All cables and air lines of a bench robot enter through one plate at the rear of its foot. Hirers plug and unplug them often, and sometimes trip over them.

- Foot: a flat face 110 x 74 mm with a window of 84 x 50 mm, and four M3 threads on 93 x 57 mm. Window and threads share one centre, 37 mm above the face's lower edge.
- Power socket: body 23.8 mm behind a 31 mm square flange, four M2.5 screws on a 24.6 mm square.
- Signal socket: body 30.1 mm, flange 36.5 mm, screws on a 29.4 mm square.
- Four air unions with M8 x 0.75 threads, 9 mm across flats, each with a nut behind.
- The plate must be earthed by a strap with an M4 ring, on bare metal inside the foot.
- Dry rooms. 400 plates a year.

Everything here is holes in a flat sheet, so the plate is laser cut and then drilled and tapped. Steel of 3.04 mm takes tugs on the plugs and gives the M2.5 threads nearly seven turns, so the sockets need no nuts.

It measures 104 x 68 mm with 4 mm corners and covers the window all round. The sockets sit side by side, 44 mm apart and 7.5 mm above the middle, in holes 0.4 mm wider than their bodies. The unions stand in a row below them at 16 mm pitch. All that passes through the plate here falls within the window.

About 10 mm is left between the two flanges. The earth screw goes there, in an M4 thread. On the inside a land 10 mm across is milled 0.2 mm deep round it; cut after painting, it gives the strap bare steel.

The model, in CadQuery:

```python
"""Connector plate. The origin is the middle of its inner face, on the centre of the foot's window; Y is up, and Z points out of the foot."""

import cadquery as cq

CLEAR = {2.5: 2.9, 3: 3.4, 4: 4.5, 5: 5.5, 6: 6.6, 8: 9}
PANEL_SIZE = (104, 68)
PANEL_T = 3.04
MAIN_SOCKETS = {"Power socket": ((-22, 7.5), 24.6, 23.8),
                "Signal socket": ((22, 7.5), 29.4, 30.1)}  # MIL-DTL-26482 box receptacles: at, pitch, rear
BASE_UNIONS = [(x, -17) for x in (-24, -8, 8, 24)]
PANEL_EARTH, EARTH_LAND = (-1.5, 18), (10, 0.2)  # a bare, milled land on the inside of the connector plate


def corners(w, h):
    return [(x, y) for x in (-w / 2, w / 2) for y in (-h / 2, h / 2)]


plate = (
    cq.Workplane("XY")
    .rect(*PANEL_SIZE)
    .extrude(PANEL_T)
    .edges("|Z")
    .fillet(4)
    .faces(">Z")
    .workplane(origin=(0, 0, PANEL_T))
    .pushPoints(corners(PANEL_SIZE[0] - 11, PANEL_SIZE[1] - 11))
    .hole(CLEAR[3])
)

for at, pitch, rear in MAIN_SOCKETS.values():
    socket_screws = [(at[0] + u, at[1] + v) for u, v in corners(pitch, pitch)]
    plate = plate.pushPoints([at]).hole(rear + 0.4).pushPoints(socket_screws).hole(2.5)

plate = plate.pushPoints(BASE_UNIONS).hole(8).pushPoints([PANEL_EARTH]).hole(4)

earth_land = cq.Workplane("XY").pushPoints([PANEL_EARTH]).circle(EARTH_LAND[0] / 2).extrude(EARTH_LAND[1])

result = plate.cut(earth_land)
```
